The greased nut of a screw actuator needs something at each end that keeps grease in and dirt out. It sits in the nut's mouth, a 37.0 mm bore that is free for 4.5 mm from the end face, with a 37.4 mm groove from 3.1 to 3.9 mm deep. The screw turns through it at up to 3,600 rpm: right hand, five starts, 1 mm pitch, 5 mm lead, 90° flanks, 20.1 mm over the crests and 19.34 mm at the roots. A 19.1 mm collar on the screw must also pass. It carries no thrust, works from 20 to 60 °C in oil mist, and goes in along the screw without tools inside the nut. We need 600 a year.

A plain round lip would leave the thread grooves open, so the lip carries the screw's own five-start thread. I turn it from black acetal, which slides well if it touches; 600 a year doesn't pay for a mould with a threaded core.

The lip runs just clear. Its thread is cut 0.3 mm over on the diameter, because the bore closes in use: the body is 37.08 mm in a 37.0 mm bore, which takes 0.08 mm, and 40 K of warmth takes about (37 − 19.7) × 0.0001 × 40 = 0.07 mm, since the nut holds the outside while the bore itself grows. That leaves 0.15 mm on the diameter when warm. The 19.7 mm bore passes the collar.

A 37.3 mm bead snaps into the nut's groove. The inner end is hollowed to 35 mm for 3 mm, which leaves a thin rim, and a neck behind the bead thins it to 0.8 mm so that it bends there. The lip itself is 1 mm thick.

The part in CadQuery (millimetres):

```python
"""Wiper. z = 0 is its inner end, 4.5 mm deep in the nut; z = 4.5 lies flush with the nut's end face."""

import math
import cadquery as cq

LEAD, STARTS = 5, 5
PITCH = LEAD / STARTS
ROOT_FLAT = 0.1
THREAD_PHASE = 0.25  # a spindle groove crosses the piece's +x at this z
NUT_L = 65
NUT_END = NUT_L / 2
NUT_BORE, NUT_THREAD_END = 37, 17
RING_GEAR_W, CARRIER_T, END_PLAY = 6.2, 3, 0.1
CARRIER_AT = NUT_THREAD_END + RING_GEAR_W + END_PLAY
SNAP_SLOT = 1.6
WIPER_AT = CARRIER_AT + CARRIER_T + END_PLAY + SNAP_SLOT
WIPER_T, WIPER_STEP_D, WIPER_STEP = NUT_END - WIPER_AT, 26.5, 0.5
WIPER_PLAY = 0.3  # on the lip's diameter before fitting; the press in the nut and warmth take up half of it
WIPER_BORE, WIPER_ROOT = 19.4 + WIPER_PLAY, 20.14 + WIPER_PLAY  # the lip carries the five-start thread, and runs just clear of the flanks
WIPER_PHASE = THREAD_PHASE + PITCH / 2
BEAD_D, BEAD_FROM, BEAD_TO, WIPER_CUP_D, WIPER_CUP_L = 37.3, 0.6, 1.4, 35, 3  # a bead near the free end of the wiper's thin rim snaps into the nut
WIPER_NECK_D, WIPER_NECK_FROM, WIPER_NECK_W = 36.6, BEAD_TO - 0.1, 1.1  # the rim bends at a neck behind the bead
WIPER_NECK_TO = WIPER_NECK_FROM + WIPER_NECK_W
WIPER_D = NUT_BORE + 0.08
WIPER_OUTSIDE = [(NUT_BORE - 0.4, 0), (NUT_BORE, BEAD_FROM), (BEAD_D, BEAD_TO - 0.3), (BEAD_D, WIPER_NECK_FROM),
                 (WIPER_NECK_D, WIPER_NECK_FROM), (WIPER_NECK_D, WIPER_NECK_TO), (WIPER_D, WIPER_NECK_TO), (WIPER_D, WIPER_T)]
WIPER_INSIDE = [(WIPER_STEP_D, WIPER_T), (WIPER_STEP_D, WIPER_T - WIPER_STEP), (WIPER_BORE, WIPER_T - WIPER_STEP),
                (WIPER_BORE, WIPER_CUP_L), (WIPER_CUP_D, WIPER_CUP_L), (WIPER_CUP_D, 0)]


def half_section(*outlines):
    """The face to revolve about z."""
    points = [(d / 2, z) for outline in outlines for d, z in outline]
    return cq.Workplane("XZ").polyline(points).close()


def thread_groove(root_d, crest_d, lead):
    """One turn of the vee groove, from the root to just past the crests."""
    root = root_d / 2
    mouth = crest_d / 2 + (0.03 if crest_d > root_d else -0.03)

    def flank(r, side):
        return r, side * (ROOT_FLAT / 2 + abs(r - root))

    return (
        cq.Workplane("XZ")
        .polyline([flank(root, -1), flank(mouth, -1), flank(mouth, 1), flank(root, 1)])
        .close()
        .sweep(cq.Workplane(obj=cq.Wire.makeHelix(lead, lead, root)), isFrenet=True)
    )


def groove_places(z0, z1, lead, phase):
    """A turn of groove at every pitch: with a lead of five pitches they join into five starts."""
    return [(0, 0, k * PITCH + phase)
            for k in range(math.floor((z0 - lead - phase) / PITCH), math.ceil((z1 - phase) / PITCH) + 1)]


groove = thread_groove(WIPER_ROOT, WIPER_BORE, LEAD)
grooves = [groove.val().moved(cq.Location(place))
           for place in groove_places(WIPER_CUP_L, WIPER_T - WIPER_STEP, LEAD, WIPER_PHASE)]
wiper = half_section(WIPER_OUTSIDE, WIPER_INSIDE).revolve(360, (0, 0, 0), (0, 1, 0))

result = cq.Workplane(obj=wiper.val().cut(*grooves).clean())
```
